Design the shaft that carries the horn on a micro servo. It is driven from below through a slip clutch. The z datum is the shoulder of the steel sensor shaft, 2.3 mm across, that is fixed into it from below by an M1.6 stud, 2.1 mm long, with 1.55 mm of full thread.

The final gear, of nylon with 30% glass, ends at z -0.1. It has a 6.1 mm pocket with its floor at z -0.61 and twelve dogs with crests at z -0.15, 56° flanks and 0.4 mm crest radius. A hub, 4.5 mm across at its foot, fills the pocket's middle. In a slip the gear moves 0.39 mm down.

The nylon cover has a 5.03 mm bore from z 0.75 to 1.6 and must keep the shaft in. Horns have a 40-tooth, 4.85 mm spline and a 2 x 4 mm tapping screw, through at least 1 mm of horn. Free height ends at z 7.7.

Worst loads: 0.22 N m, 22 N sideways, 40 N pull on the stud. Quantity: 500,000 a year.

Both neighbours that it rubs on are nylon, so the shaft is acetal, which runs well on nylon. The glass in the gear does wear acetal, but these two rub only in a slip. It is injection moulded, with the parting under the flange, so that no seam crosses journal or spline.

The 5.0 mm journal runs in the cover. A 6 mm flange, 0.6 mm thick, keeps the shaft in with 0.15 mm of end play. Under the flange stand twelve dogs, 0.54 mm high, from 4.5 mm to 5.9 mm in diameter. They seat on the gear's flanks and stay about 0.07 mm off its floor.

The spline has 40 teeth and is 4.85 mm across up to a 0.3 mm chamfer at the tip, at z 5.6. Its weakest section, 4.55 mm with a 2 mm hole, sees about 12 MPa in torsion at 0.22 N m.

The horn screw's hole is 1.6 mm wide and 3.4 mm deep, enough for the 3 mm that enters. Below it the stud's hole is 2.2 mm long and tapped M1.6; 40 N on the stud's 1.55 mm of full thread is 40 / (π × 1.6 × 1.55) = 5 MPa.

CAD program (FreeCAD, mm):

```python
"""Output shaft. Origin under the flange. Acetal, which runs on the nylon of cover and gear."""

import math
import FreeCAD as App
import Part
from FreeCAD import Vector

SEAT_PLAY = 0.02
GAP = 0.1
LEAD_IN = 0.3
STUD_D = 1.6
FLANGE_Z, FLANGE_D, FLANGE_T, JOURNAL_D = 25.3, 6.0, 0.6, 5.0
SPLINE_TEETH, SPLINE_D, SPLINE_DEPTH = 40, 4.85, 0.15  # 40T servo spline, 4.85 over its whole length, with no taper
SPLINE_Z, TIP_Z, TIP_EDGE = 27.4, 30.9, 0.3
HORN_MOUTH_D, HORN_MOUTH_L = 2.0, 1.0
HORN_PILOT_D, HORN_HOLE_L = 1.6, 3.4  # for a 2 x 4 tapping screw through a horn of 1 or more
DOGS = 12
DOG_INNER_D = 4.5
FLANK_ANGLE = 56
CREST_R = 0.4
CREST_Z = 25.15
STUD_HOLE_L = TIP_Z - HORN_HOLE_L - FLANGE_Z
DOG_R = (DOG_INNER_D + FLANGE_D) / 4
FLANK = math.radians(FLANK_ANGLE)
CLUTCH_LIFT = 2 * CREST_R * (1 - math.cos(FLANK)) + 2 * (DOG_R * math.tan(math.pi / DOGS / 2) - CREST_R * math.sin(FLANK)) * math.tan(FLANK)
ORIGIN, X, Z = Vector(0, 0, 0), Vector(1, 0, 0), Vector(0, 0, 1)


def polar(radius, degrees):
    return radius * math.cos(math.radians(degrees)), radius * math.sin(math.radians(degrees))


def dogs(height, inner_d, outer_d):
    """A ring of clutch dogs that stand on z = 0, one on +x. They widen with the radius, so that two rings touch along a line as they ride up."""
    shoulder_y, shoulder_z = CREST_R * math.sin(FLANK), height - CREST_R * (1 - math.cos(FLANK))
    foot_y = shoulder_y + shoulder_z / math.tan(FLANK)
    # Flank and crest as one smooth curve, at DOG_R
    half = [(foot_y + (shoulder_y - foot_y) * k / 8, shoulder_z * k / 8) for k in range(8)]
    for k in range(8):
        angle = FLANK * (1 - k / 8)
        half.append((CREST_R * math.sin(angle), height - CREST_R * (1 - math.cos(angle))))
    outline = half + [(0, height)] + [(-y, z) for y, z in reversed(half)]
    curve = Part.BSplineCurve()
    curve.interpolate([Vector(DOG_R, y, z) for y, z in outline])

    sections = []
    for x in (inner_d / 2 - LEAD_IN, outer_d / 2 + LEAD_IN):
        widen = App.Matrix()
        widen.scale(Vector(x / DOG_R, x / DOG_R, 1))
        top = curve.toShape().transformGeometry(widen)
        y = foot_y * x / DOG_R
        sections.append(Part.Wire([top, Part.makeLine(Vector(x, -y, 0), Vector(x, y, 0))]))
    dog = Part.makeLoft(sections, True, True)

    tube = Part.makeCylinder(outer_d / 2, 2 * height).cut(Part.makeCylinder(inner_d / 2, 2 * height))
    tube.rotate(ORIGIN, Z, 90)  # keeps the seam out of the dog
    dog = dog.common(tube)
    ring = []
    for k in range(DOGS):
        copy = dog.copy()
        copy.rotate(ORIGIN, Z, k * 360 / DOGS)
        ring.extend(copy.Solids)
    return Part.makeCompound(ring)


def spline_outline(d, depth):
    tooth = [(d / 2 - depth, -0.4), (d / 2, -0.15), (d / 2, 0.15), (d / 2 - depth, 0.4)]  # radius, share of the pitch
    return [polar(r, (k + share) * 360 / SPLINE_TEETH) for k in range(SPLINE_TEETH) for r, share in tooth]


foot, tip = SPLINE_Z - FLANGE_Z, TIP_Z - FLANGE_Z
points = [Vector(x, y, 0) for x, y in spline_outline(SPLINE_D, SPLINE_DEPTH)]
shaft = Part.Face(Part.makePolygon(points + points[:1])).extrude(Vector(0, 0, tip))
edge = Part.makePolygon([
    Vector(SPLINE_D / 2 - TIP_EDGE, 0, tip),
    Vector(SPLINE_D / 2 + TIP_EDGE, 0, tip - 2 * TIP_EDGE),
    Vector(SPLINE_D / 2 + TIP_EDGE, 0, tip),
    Vector(SPLINE_D / 2 - TIP_EDGE, 0, tip),
])
shaft = shaft.cut(Part.Face(edge).revolve(ORIGIN, Z, 360))
shaft = shaft.multiFuse([
    Part.makeCylinder(JOURNAL_D / 2, foot - LEAD_IN),
    Part.makeCone(JOURNAL_D / 2, SPLINE_D / 2 + SEAT_PLAY, LEAD_IN, Vector(0, 0, foot - LEAD_IN)),
    Part.makeCylinder(FLANGE_D / 2, FLANGE_T),
]).removeSplitter()
# Dogs of the clutch
clutch = dogs(FLANGE_Z - CREST_Z + CLUTCH_LIFT, DOG_INNER_D, FLANGE_D - GAP)
clutch.rotate(ORIGIN, X, 180)
clutch.rotate(ORIGIN, Z, 180 / DOGS)
shaft = shaft.multiFuse(clutch.Solids)
# The sensor shaft is screwed in up to its shoulder, with a locking patch: it holds 20 N mm, and the slipping clutch drags with 9
shaft = shaft.cut(Part.makeCylinder(STUD_D / 2, STUD_HOLE_L))
# Hole of the horn screw
shaft = shaft.cut(Part.makeCone(HORN_PILOT_D / 2, HORN_MOUTH_D / 2, HORN_MOUTH_L, Vector(0, 0, tip - HORN_MOUTH_L)))
shaft = shaft.cut(Part.makeCylinder(HORN_PILOT_D / 2, HORN_HOLE_L, Vector(0, 0, tip - HORN_HOLE_L)))

result = shaft.removeSplitter()
Part.show(result)
```
